A pivot pin in a hand tool is put in from one side and needs a second head on the other. Design that head as a separate piece.

The pin's 5.47 mm shank ends in a square shoulder, which stands up to 0.2 mm beyond the outermost steel plate. Beyond the shoulder is a soft steel tail, 3.95 mm in diameter, whose length can be cut to suit you. The plate has a 5.5 mm hole at some joints and an open 5.5 mm slot at others, and your piece must hold it on at both.

It must seat on the shoulder without clamping the plate, and it must not work loose over years of squeezing. Fingers and leather brush against it, often damp. 4,800 a year.

The slot sets the diameter. At 8 mm the collar overlaps each side of a 5.5 mm opening by 1.25 mm. It is turned from stainless 304, which stands the damp, and its seat is faced in a second set-up so that it sits square on the shoulder.

The hole is 4 mm, 0.05 mm over the tail, so riveting soon swells the tail tight in it. A 90° countersink opens to 6.4 mm on the outer side. The tail spreads into it and cannot pull back through.

At 3 mm thick, the collar keeps 1.8 mm of straight hole below the 1.2 mm deep countersink. The outer rim has a 0.5 mm round for fingers and leather, and a narrow flat ring is left between that round and the countersink.

CAD program (CadQuery, mm):

```python
"""Collar."""

import cadquery as cq

HEAD, HEAD_HIGH, HEAD_ROUND = 8, 3, 0.5
TAIL_HOLE = 4
TAIL_SINK = 6.4

result = (
    cq.Workplane("XY")
    .circle(HEAD / 2)
    .extrude(HEAD_HIGH)
    .faces(">Z")
    .edges()
    .fillet(HEAD_ROUND)
    .faces(">Z")
    .workplane(origin=(0, 0, HEAD_HIGH))
    .cskHole(TAIL_HOLE, TAIL_SINK, 90)
)
```
